We need a cover for the encoder at the rear end of a servo motor; it also carries the encoder's socket. Take z = 0 at the housing's seat and the shaft axis as centre.

- Seat: an 87 mm square with round corners, from whose sides a 94 mm circle bulges; recess 74 mm across and 3.6 deep; M4 threads at (±39.5, ±39.5); a flat gasket squeezed to 0.8 mm
- Encoder: 54 mm across, top at z = 20.3; its lead loops out to radius 33; in the recess, up to z = -0.8, the two ears of its mount reach radius 34.6
- Socket: faces -x with its axis at z = 12.9; 20 mm square flange on a 21 mm gasket, four M2.5 screws on a 15 mm square; its back is 10 mm across and reaches 7.5 mm in

Hand loads from the plug and its cable. Wood dust and wash-down jets, IP65. The cap comes off for service. Build rate: 10,000 a year.

The cap has to clear the encoder, seal on a flat seat and hold a socket on its side. At this volume a die casting in A380 gives all three in one piece, with one side core for the socket's passage.

The cap is 23 mm high with a 2.5 mm roof, which leaves 1 mm above the encoder. Inside it is 70 mm across at the mouth, so the lead's loop stays free and the lip passes the mount's ears by 0.4 mm. A lip 73.4 mm across drops into the 74 mm recess and places the cap before the screws go in.

The base follows the seat's outline and is 4.5 mm thick under the screws. The socket's flange reaches lower than the top of that base, so its pad stands out to 48 mm, past the base's 47 mm bulge. The metal behind the pad gives the M2.5 threads their 6 mm.

The upper walls have 1 degree of draft outside; the base's edge and the cores have 2. The casting is then drilled, tapped and painted.

CAD program (build123d, mm):

```python
"""Encoder cap. Here z = 0 is the underside of its base, 0.8 mm above the housing's seat.

Names that end in _Z are heights above the face of the motor's front flange.
"""

from functools import cache
from math import cos, radians, sin, tan
from build123d import *

FLANGE_H = 17
HOUSING_L = 81.5
REAR_L = 29
SEAT_H = 3.6
BASE_SIDE, BASE_D, BASE_T, CAP_SCREW_GRID = 87, 94, 4.5, 79
CAP_D, CAP_H, CAP_PAD_X, PAD_W = 75, 23, 48, 23
CAP_WALL = 2.5
LIP_H = 2.5
RECESS_D = 74
ENCODER_SOCKET_Z = 144
SIGNAL_GRID = 15
SIGNAL_HOLE = 15
GASKET_GAP = 0.8
DRAFT = 1
CORE_DRAFT = 2
REAR_Z = FLANGE_H + HOUSING_L
SHOULDER_Z = REAR_Z + REAR_L
CAP_Z = SHOULDER_Z + SEAT_H + GASKET_GAP
PITCH = {1.6: 0.35, 2: 0.4, 2.5: 0.45, 3: 0.5, 4: 0.7, 5: 0.8, 6: 1, 8: 1.25}
CLEAR = {2: 2.4, 2.5: 2.9, 3: 3.4, 4: 4.5, 5: 5.5}
TAP_DEPTH = {"tie": 18, "cap": 6, "brake mount": 7.2, "spacer": 8, "socket": 6, "box": 9, "taper": 11, "leaf": 4.5, "board": 6.5}
DOWN = (Align.CENTER, Align.CENTER, Align.MAX)


def lean(height, angle=DRAFT):
    return height * tan(radians(angle))


def turned(point, angle):
    c, s = cos(radians(angle)), sin(radians(angle))
    return (point[0] * c - point[1] * s, point[0] * s + point[1] * c, *point[2:])


def square(pitch):
    return [turned((pitch / 2, pitch / 2), a) for a in range(0, 360, 90)]


def outline(corners, plane=Plane.XY):
    """A sketch through (x, y) or (x, y, radius) corners."""
    points, bends = [Vector(*c[:2]) for c in corners], []
    for k, (corner, point) in enumerate(zip(corners, points)):
        back, on = ((points[(k + step) % len(points)] - point).normalized() for step in (-1, 1))
        radius, half = sum(corner[2:]), radians(back.get_angle(on)) / 2
        reach = radius / tan(half)
        bends.append([point + back * reach, point + (back + on).normalized() * (radius / sin(half) - radius), point + on * reach] if radius else [point])
    edges = []
    for bend, following in zip(bends, bends[1:] + bends[:1]):
        edges += [Edge.make_three_point_arc(*bend)] if len(bend) > 1 else []
        edges.append(Edge.make_line(bend[-1], following[0]))
    with BuildSketch(plane) as sketch:
        make_face(edges)
    return sketch.sketch


def section(*corners):
    """Half a section in (radius, z), to revolve."""
    return outline(corners, Plane.XZ)


def hole(d, depth):
    Cylinder(d / 2, depth, align=DOWN, mode=Mode.SUBTRACT)


def tapped(d, depth):
    """A blind thread, with its core hole 1.5 pitches and a little deeper."""
    hole(d, depth)
    hole(d - PITCH[d], depth + 1.6 * PITCH[d])


def on_left(x, z):
    """A face on the socket side, looking out along -x."""
    return Plane((-x, 0, z), x_dir=(0, 1, 0), z_dir=(-1, 0, 0))


def cap_base(plane):
    with BuildSketch(plane) as base:
        RectangleRounded(BASE_SIDE, BASE_SIDE, (BASE_SIDE - CAP_SCREW_GRID) / 2)
        with Locations(Location((0, 0, 0), (0, 0, 45))):
            Circle(BASE_D / 2)
        fillet([v for v in base.vertices() if abs(Vector(v).length - BASE_D / 2) < 0.01], 1)
    return base.sketch


def socket_core(wall):
    """The two radii and the length of the cored way behind a small socket."""
    return SIGNAL_HOLE / 2 - lean(wall + 3, CORE_DRAFT), SIGNAL_HOLE / 2, wall + 3


@cache
def encoder_cap_casting():
    r, inner, lip, ceiling = CAP_D / 2, CAP_D / 2 - CAP_WALL, RECESS_D / 2 - 0.3, CAP_H - CAP_WALL
    with BuildPart() as casting:
        extrude(cap_base(Plane.XY), amount=BASE_T, taper=CORE_DRAFT)
        revolve(section((0, -LIP_H), (lip - 0.15, -LIP_H), (lip, 0), (r, 0), (r, BASE_T), (r - lean(CAP_H - BASE_T), CAP_H, 1.5), (0, CAP_H)), Axis.Z)
        side = [(-PAD_W / 2 - lean(CAP_H), 0), (PAD_W / 2 + lean(CAP_H), 0), (PAD_W / 2, CAP_H, 1), (-PAD_W / 2, CAP_H, 1)]
        extrude(outline(side, Plane.YZ.offset(-CAP_PAD_X)), amount=CAP_PAD_X - inner + 4, dir=(1, 0, 0))
        revolve(section((0, -LIP_H), (inner, -LIP_H), (inner - lean(CAP_H, CORE_DRAFT), ceiling, 1.5), (0, ceiling)), Axis.Z, mode=Mode.SUBTRACT)
        with Locations(on_left(CAP_PAD_X, ENCODER_SOCKET_Z - CAP_Z)):
            Cone(*socket_core(CAP_PAD_X - inner), align=DOWN, mode=Mode.SUBTRACT)
    return casting.part


with BuildPart() as cap:
    add(encoder_cap_casting())
    with Locations([(x, y, BASE_T) for x, y in square(CAP_SCREW_GRID)]):
        hole(CLEAR[4], BASE_T)
    with Locations(on_left(CAP_PAD_X, ENCODER_SOCKET_Z - CAP_Z)):
        with Locations(square(SIGNAL_GRID)):
            tapped(2.5, TAP_DEPTH["socket"])

result = cap.part
```
